A small switch has to be clamped anywhere along the aluminium ledge of a slot, with one M2 screw turned from above to 0.1 N m. This part takes the screw's thread and grips the ledge.

Measure outward from the switch's side and upward from the ledge's top, in mm. The ledge begins at 1.6 and is 1.7 thick. Below it is a space 1.5 high that goes 1.3 in under it; the slot's floor is at -3.2. The screw stands at 2.75 and presses on the ledge.

The switch's plastic lug has a pocket for this part, 4.8 outward, 4.6 along the slot and from 1.3 to 3.5 high. Two plastic ribs, 0.6 x 0.6, are melted in along the pocket's lower edges from 1.8 to 4.8, to keep the part in when the screw is out. We need 50,000 a year.

A C-shaped section does it: the screw in the upper leg pushes down on the ledge and draws the hook up under it.

At 0.1 N m an M2 screw pulls about 0.1 / (0.2 x 0.002) = 250 N. The web is 1.3 mm thick and 4.4 mm long, and the screw is 2.1 mm from its middle, so it bends with 250 x 2.1 / (4.4 x 1.3²/6) = 424 MPa. Mild steel would spread open. I take 42CrMo4, quenched and tempered.

Milling so small a hook 50,000 times a year is slow, so it is metal injection moulded along its section, and only the screw hole is drilled and tapped afterwards. The tapped leg is 2.2 mm thick, five and a half threads. The hook is 1.2 mm thick for the 1.5 mm space and reaches 1 mm under the ledge. Rebates along the upper leg's lower edges make room for the melted ribs.

The model, in CadQuery:

```python
"""Hook clamp. A C round the slot's lip, the ledge: the screw in its upper leg presses on the lip and draws the hook up under it.

Outward is -x, from the switch's middle: its side is x = -2.85. y runs along the slot from the switch's front end.
z = 0 is the switch's underside: the ledge's top is z = 3.
"""

import cadquery as cq

EDGE = 0.3  # broken edges and lead-ins
SQUARE = 44
HOOK_SLOT_DEPTH = 3.2  # from the ledge's top to the slot's floor
HOOK_SLOT_LIP = 1.7
BLOCK_WIDTH = 5.7
BLOCK_LIFT = 0.2  # above the slot's floor
LUG_Y = 7.5
LUG_Z = 4.3
CLAMP_SCREW = 2  # M2
CLAMP_SCREW_X = -5.6
CLAMP_LENGTH = 4.4
CLAMP_REACH = 4.7
CLAMP_NUT = 2.2  # the tapped leg
CLAMP_WEB = 1.3
CLAMP_HOOK = 1.2
CLAMP_HOOK_REACH = 2.6
CLAMP_PLAY = 0.1  # to each wall of its pocket
STAKE = (3, 0.6, 0.6)  # two ribs of the lug, melted in under the tapped leg: along, wide and high
BLOCK_Z = SQUARE - HOOK_SLOT_DEPTH + BLOCK_LIFT
LIP_TOP = SQUARE - BLOCK_Z
LIP_UNDER = LIP_TOP - HOOK_SLOT_LIP
CLAMP_POCKET = (CLAMP_REACH + CLAMP_PLAY, CLAMP_LENGTH + 2 * CLAMP_PLAY, CLAMP_NUT)
STAKE_X = (STAKE[0] - BLOCK_WIDTH) / 2 - CLAMP_POCKET[0]


def across(y):
    """The plane across a switch at y: sketches have x across and z up, and its normal points to the front."""
    return cq.Workplane("XZ", origin=(0, y, 0))


side, top, foot = -BLOCK_WIDTH / 2, LUG_Z + CLAMP_NUT, LIP_UNDER - CLAMP_HOOK
section = (
    cq.Sketch()
    .polygon([
        (side, foot), (side, top), (side - CLAMP_REACH, top), (side - CLAMP_REACH, LUG_Z), (side - CLAMP_WEB, LUG_Z),
        (side - CLAMP_WEB, LIP_UNDER), (side - CLAMP_HOOK_REACH, LIP_UNDER), (side - CLAMP_HOOK_REACH, foot), (side, foot),
    ])
    .vertices()
    .fillet(EDGE)
)
clamp = across(LUG_Y).placeSketch(section).extrude(CLAMP_LENGTH / 2, both=True)

# Rebates for the lug's stakes
rebates = (
    cq.Workplane("XY", origin=(STAKE_X, LUG_Y, LUG_Z))
    .rarray(1, CLAMP_POCKET[1] - STAKE[1], 1, 2)
    .box(STAKE[0] + 2 * CLAMP_PLAY, *STAKE[1:], centered=(True, True, False))
)
screw_hole = (
    cq.Workplane("XY", origin=(CLAMP_SCREW_X, LUG_Y, top))
    .circle(CLAMP_SCREW / 2)
    .extrude(-CLAMP_NUT)
)

result = clamp.cut(rebates).cut(screw_hole)
```
